Make the lower half of a gearbox that turns a robot's side brush. Datum: the spindle's axis, and the joint plane with the upper half; depths run down from there.

- Gears to enclose: 26.7 mm across at (0, 0), 29.6 at (15.2, −8.8), 26.7 at (15.2, 9.2), and a motor pinion at (1.4, 17.2). They reach 13.25 mm deep. The heads of the motor's two screws lie inside too, 5.6 mm across and 2.4 deep, at (5.6, 24.6) and (−2.9, 9.8).
- The acetal spindle leaves downward, 7 mm thick at 13.25 deep and 6.86 mm at 21.5. The upper half guides its top end; guide it below its gear. A jam puts 31 N on that gear.
- Two fixed 2 mm pins at the second and third centres end 15.8 deep. Steady their tips. The gear at (15.2, 9.2) ends 8.1 deep and needs an end stop.
- Chassis posts end 1.6 deep at (−18.9, 10.0), (22.6, −28.9) and (17.4, 29.6). There the upper half's 5.08 mm collars reach 1.5 deep.
- The chassis floor lies from 19.6 to 22 deep, with an 11.4 mm hole round the spindle. The brush's hub turns below it, from 22.2 deep.
- Dust and hair below. 100,000 a year.

Hair and grit come from below, so the case is a closed tub whose only opening downward is the spindle's bearing. PA6 makes that bearing in one piece with the tub: acetal runs well in it, and even all 31 N on 7 × 8.1 mm would be only 0.55 MPa; the upper half's bearing takes a part of it. It is injection moulded.

The tub follows the gears and the motor's screw heads with about 1 mm of room and is 13.4 mm deep inside, with 1.6 mm sides and a 2 mm floor. The spindle's boss reaches on into the chassis' hole and ends 21.5 mm deep, 0.7 mm short of the brush's hub. Its bore narrows from 7.22 to 7.06 mm along with the spindle, which keeps about 0.2 mm of play all the way.

The pins are longer than the tub is deep, so small bosses under the floor take their tips, with 0.6 mm to spare. The seats are 2.05 mm wide and have lead-ins, since both pins must enter blind. One boss rises inside to 8.25 mm and stops the gear at (15.2, 9.2) with 0.15 mm of play.

Three ears, 1.6 mm thick, fill the gap above the posts. Their 5 mm holes grip the collars, so the gearbox holds together before it is screwed down.

The model, in FreeCAD:

```python
"""Side gear case. The origin lies on the ground under the robot's middle, with z up: the spindle's axis is at (-106, -101), the joint plane at z = 32."""

import math
import FreeCAD as App
import Part
from FreeCAD import Vector

WALL = 2
DRAFT, LEAST_DRAFT = 0.7, 0.55
BELLY = 10
STAGE_1, STAGE_2, STAGE_3 = (0.5, 12, 52), (0.6, 12, 48), (0.8, 12, 42)
SIDE_TEETH = 32
LEVEL_1 = 0.6
FIRST_GEAR_L = 7.5
CASE_DEPTH = 13.4
CASE_WALL = 1.6
END_PLAY = 0.15
FIRST_GEAR_END = LEVEL_1 + FIRST_GEAR_L + END_PLAY
PIN_SEAT = 2.05
PIN_L = 18
PIN_FOOT = -2.2
PIN_ROOM, PIN_CAP, LEAD_IN = 0.6, 0.8, 0.4  # beyond a pin's end: room for its tolerance, then the hole's floor
PIN_END = PIN_FOOT + PIN_L + PIN_ROOM


def polar(centre, distance, angle):
    return centre[0] + distance * math.cos(math.radians(angle)), centre[1] + distance * math.sin(math.radians(angle))


def centres(module, *teeth):
    return module * sum(teeth) / 2


SIDE_BRUSH = (-106, -101)
SIDE_ANGLES, SIDE_TOP, SIDE_EAR_T, SIDE_COLLAR = (-30, 90, 150), 32, 1.6, 5
SIDE_SECOND = polar(SIDE_BRUSH, centres(*STAGE_3[:2], SIDE_TEETH), SIDE_ANGLES[0])
SIDE_FIRST = polar(SIDE_SECOND, centres(*STAGE_2), SIDE_ANGLES[1])
SIDE_MOTOR = polar(SIDE_FIRST, centres(*STAGE_1), SIDE_ANGLES[2])
SIDE_SCREWS = [polar(SIDE_BRUSH, 21.4, 152), polar(SIDE_SECOND, 21.4, -70), polar(SIDE_FIRST, 20.5, 84)]
SIDE_BOSS_LIFT = 0.5  # the spindle's bearing ends so far above the chassis' underside, clear of the mark that the mould's gate leaves on the brush
SPINDLE = 7


def hull(circles, z, inset=0):
    """The taut outline round circles given as (centre, radius), at height z."""
    circles = [(c, r - inset) for c, r in circles]
    ring = [max(circles, key=lambda k: Vector(*k[0], 0).dot(Vector(*polar((0, 0), 1, a), 0)) + k[1]) for a in range(360)]
    ring = [k for k, before in zip(ring, ring[-1:] + ring) if k != before]
    ways = [math.degrees(math.atan2(b[1] - a[1], b[0] - a[0]) - math.acos((p - q) / math.dist(a, b))) for (a, p), (b, q) in zip(ring, ring[1:] + ring)]
    edges = []
    for (a, p), (b, q), arrive, leave in zip(ring, ring[1:] + ring, ways[-1:] + ways, ways):
        start, middle, end = [Vector(*polar(a, p, way), z) for way in (arrive, arrive + (leave - arrive) % 360 / 2, leave)]
        edges.append(Part.Arc(start, middle, end).toShape())
        edges.append(Part.LineSegment(end, Vector(*polar(b, q, leave), z)).toShape())
    return Part.Wire(edges)


def drafted(circles, z0, z1, inset=0, draft=DRAFT):
    """The hull lies at z0 and narrows by the draft on its way to z1."""
    narrowing = abs(z1 - z0) * math.tan(math.radians(draft))
    return Part.makeLoft([hull(circles, z0, inset), hull(circles, z1, inset + narrowing)], True, True)


def pegs(points, d, z0, z1, draft=0):
    """Round pegs, d across at z0."""
    length = abs(z1 - z0)
    end = d / 2 - length * math.tan(math.radians(draft))
    way = Vector(0, 0, math.copysign(1, z1 - z0))
    if draft:
        return [Part.makeCone(d / 2, end, length, Vector(*p, z0), way) for p in points]
    return [Part.makeCylinder(d / 2, length, Vector(*p, z0), way) for p in points]


def seats(points, d, mouth, floor):
    """Plain holes with a lead-in."""
    lead_in = mouth + math.copysign(LEAD_IN, floor - mouth)
    return pegs(points, d, mouth, floor) + pegs(points, d + 2 * LEAD_IN, mouth, lead_in, 45)


SIDE_CIRCLES = [(SIDE_BRUSH, 16.2), (SIDE_SECOND, 17.4), (SIDE_FIRST, 16.1), (SIDE_MOTOR, 13.8)]


def side_ears():
    outlines = [hull([(at, 4), (centre, 5)], SIDE_TOP - SIDE_EAR_T) for at, (centre, _) in zip(SIDE_SCREWS, SIDE_CIRCLES)]
    return [Part.Face(outline).extrude(Vector(0, 0, SIDE_EAR_T)) for outline in outlines]


floor = SIDE_TOP - CASE_DEPTH
case = drafted(SIDE_CIRCLES, SIDE_TOP, floor - WALL)
case = case.fuse(side_ears()).removeSplitter()
case = case.cut(drafted(SIDE_CIRCLES, SIDE_TOP, floor, CASE_WALL))
case = case.fuse(pegs([SIDE_BRUSH], SPINDLE + 4.1, floor - 1, BELLY + SIDE_BOSS_LIFT, DRAFT)).removeSplitter()
case = case.cut(pegs([SIDE_BRUSH], SPINDLE + 0.22, floor, BELLY, LEAST_DRAFT))
case = case.fuse(pegs([SIDE_FIRST], 5, floor, SIDE_TOP - FIRST_GEAR_END, DRAFT)).removeSplitter()
case = case.fuse(pegs([SIDE_FIRST, SIDE_SECOND], 5, floor, SIDE_TOP - PIN_END - PIN_CAP, DRAFT)).removeSplitter()
case = case.cut(seats([SIDE_FIRST], PIN_SEAT, SIDE_TOP - FIRST_GEAR_END, SIDE_TOP - PIN_END))
case = case.cut(seats([SIDE_SECOND], PIN_SEAT, floor, SIDE_TOP - PIN_END))
case = case.cut(pegs(SIDE_SCREWS, SIDE_COLLAR, SIDE_TOP - SIDE_EAR_T, SIDE_TOP))

result = case.removeSplitter()
Part.show(result)
```
